- Two thin side plates stand on edge, parallel, with their outer faces 3.0 mm apart; each is 0.16 mm thick. This part ties their edges together and carries a test weight.
- Datum: the side plates' top edge, depth measured downward.
- Each side plate has a notch for it, 0.3 mm wide and 0.475 mm deep.
- Between the plates a flat web lies 0.57 mm down, with a solid rung 0.5 mm wide under this part. It must stand on that rung, glued.
- It goes in from above, after both side plates are fixed.
- Worst load: 0.2 N downward at mid-span, in a landing.
- Nothing may rise above the plates' edge.
- 160 a year.

A T on edge does this. The top bar is 3.0 mm long and 0.4 mm deep, so its ears fill the side plates' thickness and end flush with their outer faces. Below it a foot, 2.54 mm wide, goes down between the plates with 0.07 mm free on each side, since they are already fixed when it drops in.

The full depth is 0.558 mm, which leaves 12 µm for glue on the web. The ears stop 0.075 mm short of the notch floors, so the foot seats first and the rung takes the load.

Carbon laminate of 0.16 mm, laser cut, is ample. Even as a free beam over 2.68 mm, 0.2 N gives 0.134 N·mm / 0.0083 mm³ = 16 MPa.

CAD program (build123d, mm):

```python
"""Cross rib. Stands on a rung of the web; y = 0 is its outer edge."""

from build123d import *

SHEET = 0.16  # cross-plied carbon laminate
BOND = 0.012  # a line of sheet adhesive or glue
PLAY = 0.14  # in a slot or round a seat: more than the beam's scatter of 0.1, and filled with glue
SEAT = SHEET / 2 + BOND  # from a sheet's middle to the shoulder that stands on it
FRAME_W, FRAME_H = 3.0, 9.0
LOOSE_W = FRAME_W - 2 * SHEET - PLAY  # of what is fitted between the side plates afterwards
WEB_Z = 3.85
RIB_EAR = 0.4

with BuildPart() as part:
    with BuildSketch():
        Rectangle(LOOSE_W, FRAME_H / 2 - WEB_Z - SEAT, align=(Align.CENTER, Align.MAX))
        Rectangle(FRAME_W, RIB_EAR, align=(Align.CENTER, Align.MAX))
    extrude(amount=SHEET)

result = part.part
```
